Welders clamp jobs of up to 5 t on the 1,500 mm round table of a positioner, and this is its top plate. It is fixed for good to a core plate 1,484 mm across, which has six radial pockets 38 mm wide, 60° apart, with their round ends centred 160 and 690 mm from the table's centre. M20 T-nuts, 35 mm square, run in the pockets, drop in at the outer ends and pull up with as much as 60 kN each.

Twenty-four M16 cap screws stand on the core on a 796 mm circle, evenly spaced, the first 7.5° from a pocket's centre line; their heads, 24 mm across and 16 high, must stay below the surface and within reach of a key. Round jobs are centred by eye, and fixtures by a 100 mm spigot. The finished surface must be flat, but our lathe swings only 350 mm. We make 40 a year.

Welding will warp a plate this size, so it is laser-cut from S355 with stock left on, welded to the core and then milled to 20 mm. Slots and centre are milled along with the face, as the lathe is far too small.

The slots are 22 mm wide, so each side of a pocket is covered by an 8 mm lip. A nut at 60 kN shears the lips with 60,000 / (2 × 35 × 20) = 43 MPa and bears on them with 132 MPa. Entry holes of 52 mm pass the nut's 49.5 mm diagonal.

The same 20 mm hides the cap screws: in 26 mm holes their heads end 4 mm below the surface, and the table can be unbolted from above.

The 100 mm centre bore takes fixtures. Nine V-grooves, 0.6 mm deep and from 250 to 1,450 mm in diameter, let a welder centre a round job by eye. The rim's edges are broken by 0.4 mm. Sharp edges on slots, entry holes, screw holes and centre bore can cut a hand that sets nuts or fixtures or wipes the table, so their top edges are chamfered by 0.4 mm too, once the face is milled.

CAD program (CadQuery, mm):

```python
"""Table face."""

import cadquery as cq

EDGE_BREAK = 0.4  # chamfer on both edges of the rim, and on the top edges of slots and holes
RING_OUTER_PCD = 796
RING_BOLTS = 24
TABLE_D = 1500
TABLE_FACE_T = 20
SLOTS = 6
SLOT_FROM = 160
SLOT_TO = 690
SLOT_W = 22
SLOT_ENTRY = 52
TABLE_CENTRE = 100
TABLE_RINGS, TABLE_RING_DEPTH = range(125, 726, 75), 0.6  # centring rings, V-grooves of 90 degrees
METRIC = {4: (0.7, 4.5, 8), 5: (0.8, 5.5, 10), 6: (1, 6.6, 11), 8: (1.25, 9, 15), 10: (1.5, 11, 18), 12: (1.75, 13.5, 20), 16: (2, 17.5, 26)}

RING_START = 180 / RING_BOLTS

face = (
    cq.Workplane("XY")
    .circle(TABLE_D / 2)
    .circle(TABLE_CENTRE / 2)
    .extrude(TABLE_FACE_T)
    .polarArray((SLOT_FROM + SLOT_TO) / 2, 0, 360, SLOTS)
    .slot2D(SLOT_TO - SLOT_FROM + SLOT_W, SLOT_W)
    .cutBlind(TABLE_FACE_T)
    .polarArray(SLOT_TO, 0, 360, SLOTS)
    .circle(SLOT_ENTRY / 2)
    .cutBlind(TABLE_FACE_T)
    .polarArray(RING_OUTER_PCD / 2, RING_START, 360, RING_BOLTS)
    .circle(METRIC[16][2] / 2)
    .cutBlind(TABLE_FACE_T)
)

face = face.faces(">Z").edges().chamfer(EDGE_BREAK)  # rim, slots and holes
face = face.faces("<Z").edges(cq.selectors.RadiusNthSelector(-1)).chamfer(EDGE_BREAK)  # rim only

grooves = (
    cq.Workplane("XZ")
    .pushPoints([(r, TABLE_FACE_T + TABLE_RING_DEPTH) for r in TABLE_RINGS])
    .polygon(4, 4 * TABLE_RING_DEPTH)
    .revolve(360, (0, 0, 0), (0, 1, 0))
)

result = face.cut(grooves)
```
